Cover the chain between a gearmotor and a hose reel. Lengths run from the motor shaft toward the reel shaft, 386.3 mm away; depths run back from the ends of two tubular mounting posts at 100 and 190 mm, which take M5 screws.

The chain's outside radius is 34 mm at the motor and 62 mm at the reel. It runs 20 to 33 mm deep. Both sprockets have 42 mm hubs, which turn as near as 2.5 mm deep. A fixed plate lies 38.5 mm deep. The reel shaft's 21 mm thread comes out through the cover to a rotary water union, whose 27 mm hexagon turns 3.5 mm in front of the posts' ends. The union's body is held from turning by two M4 screws, 32 mm either side of the shaft along the line of centres; allow 2 Nm of drag.

The machine is hosed down. Build rate: 60 a year.

The chain tapers from a small wheel to a large one, so the cover does too. Its inside is 90 mm high at the motor and 144 mm at the reel, with cut corners instead of arcs. All eight walls are then straight folds, which a press brake makes without a forming tool. The chain has at least 7 mm of room.

I use 1.5 mm 304 sheet, laser-cut. The cover is 38 mm deep outside, so its walls pass the chain and end 2 mm before the fixed plate. Small gaps between neighbouring walls relieve the bends and let water out.

A 36 mm hole clears the turning thread, and is also wider than the hexagon, which measures 31 mm over its corners. Beside it two 6 mm holes take M4 rivet nuts, because 1.5 mm is too thin to tap. At 2 Nm each screw feels about 31 N. Two 5.5 mm holes pass the posts' screws. The reel end overhangs them by 270 mm, and the union sits nearly 200 mm beyond them, so the union should not be used as a handle.

The part in build123d (millimetres):

```python
"""Drive cover. The motor shaft is at x = 0, and the reel shaft along +x; z runs back from the outer face, which lies 1.5 in front of the posts' ends."""

from build123d import *

UP = (0, 0, 1)
SIDES = (-1, 1)
CLEAR = {3: 3.2, 4: 4.5, 5: 5.5, 6: 6.6, 8: 9, 12: 13.5, 14: 15}
GUARD_T = 1.5
RIVET_NUT = {3: 5, 4: 6, 6: 9, 8: 11}
COVER_DEPTH = 38
COVER_R = 60
COVER_CUT = 27
REEL_SPAN = 386.3
DRIVE_POSTS = (100, 190)
SWIVEL_SCREW = 32


def outline(corners, holes=(), plane=Plane.XY):
    """A sketch through corners (x, y) or (x, y, radius), less round holes (x, y, d)."""
    if sum(a[0] * b[1] - b[0] * a[1] for a, b in zip(corners, [*corners[1:], corners[0]])) < 0:
        corners = corners[::-1]
    with BuildSketch(plane) as sketch:
        Polygon(*[c[:2] for c in corners], align=None)
        for x, y, r in (c for c in corners if len(c) == 3):
            fillet(sketch.vertices().sort_by_distance((x, y, 0))[0], r)
        for x, y, d in holes:
            with Locations((x, y)):
                Circle(d / 2, mode=Mode.SUBTRACT)
    return sketch.sketch


def rectangle(x0, x1, y0, y1, r=0):
    return [(x, y, r) if r else (x, y) for x, y in ((x0, y0), (x1, y0), (x1, y1), (x0, y1))]


def beside(path, offset):
    """The corners of a path, moved to its left."""
    ways = [(Vector(b) - Vector(a)).normalized() for a, b in zip(path, path[1:])]
    normals = [Vector(-w.Y, w.X) for w in ways]
    mitres = [(m + n) / (1 + m.dot(n)) for m, n in zip([normals[0], *normals], [*normals, normals[-1]])]
    return [(x + m.X * offset, y + m.Y * offset) for (x, y), m in zip(path, mitres)]


def bent(path, t, r):
    """The corners of a strip of thickness t about a path, with inside bend radius r."""
    lefts = [(Vector(b) - Vector(a)).cross(Vector(c) - Vector(b)).Z > 0 for a, b, c in zip(path, path[1:], path[2:])]
    left, right = beside(path, t / 2), beside(path, -t / 2)
    left[1:-1] = [(*p, r if turn else r + t) for p, turn in zip(left[1:-1], lefts)]
    right[1:-1] = [(*p, r + t if turn else r) for p, turn in zip(right[1:-1], lefts)]
    return right + left[::-1]


def barrel(d, start, way, length, mode=Mode.ADD, sides=0):
    """A cylinder, or a prism of so many sides and that width across flats."""
    with BuildSketch(Plane(start, z_dir=way)) as section:
        if sides:
            RegularPolygon(d / 2, sides, major_radius=False)
        else:
            Circle(d / 2)
    extrude(section.sketch, length, mode=mode)


def bore(d, start, way, length):
    barrel(d, start, way, length, Mode.SUBTRACT)


def folded(corners, t, heights, closed=False):
    """A flat on z = 0 with a wall folded up on each edge that has a height; corners are those of the walls' inner faces, anticlockwise."""
    count, r = len(corners), t
    ways = [(Vector(corners[(k + 1) % count]) - Vector(corners[k])).normalized() for k in range(count)]
    inward = [Vector(-w.Y, w.X) for w in ways]
    flat = []
    for k in range(count):
        m, n, a, b = inward[k - 1], inward[k], r * bool(heights[k - 1]), r * bool(heights[k])
        flat.append(Vector(corners[k]) + Vector(a * n.Y - b * m.Y, b * m.X - a * n.X) / m.cross(n).Z)
    extrude(outline([(p.X, p.Y) for p in flat]), t)
    for k, height in enumerate(heights):
        if height:
            plane, length = Plane(flat[k], x_dir=-inward[k], z_dir=-ways[k]), (flat[(k + 1) % count] - flat[k]).length
            plane = plane if plane.y_dir.Z > 0 else Plane(flat[k], x_dir=-inward[k], z_dir=ways[k])
            first, last = (t * bool(heights[n % count] and not closed) for n in (k - 1, k + 1))  # reliefs between neighbouring bends
            section = outline(bent([(-t, t / 2), (r + t / 2, t / 2), (r + t / 2, height)], t, r), plane=plane)
            extrude(section.moved(Pos(ways[k] * first)), length - first - last, dir=ways[k])
            if closed:  # the walls reach on to meet at the corners
                wall = outline(rectangle(r, r + t, r + t, height), plane=plane).moved(Pos(-ways[k] * (r - 0.2)))
                extrude(wall, length + 2 * (r - 0.2), dir=ways[k])


def cover_corners(length, r0, r1):
    """A chain cover's outline from a wheel at the origin to one at x = length."""
    c0, c1 = r0 * COVER_CUT / COVER_R, r1 * COVER_CUT / COVER_R
    return [(c0 - r0, -r0), (length + r1 - c1, -r1), (length + r1, c1 - r1), (length + r1, r1 - c1), (length + r1 - c1, r1), (c0 - r0, r0), (-r0, r0 - c0), (-r0, c0 - r0)]


with BuildPart() as cover:
    folded(cover_corners(REEL_SPAN, 45, 72), GUARD_T, [COVER_DEPTH] * 8)
    for x in DRIVE_POSTS:
        bore(CLEAR[5], (x, 0, 0), UP, GUARD_T)
    bore(36, (REEL_SPAN, 0, 0), UP, GUARD_T)
    for s in SIDES:
        bore(RIVET_NUT[4], (REEL_SPAN + s * SWIVEL_SCREW, 0, 0), UP, GUARD_T)

result = cover.part
```
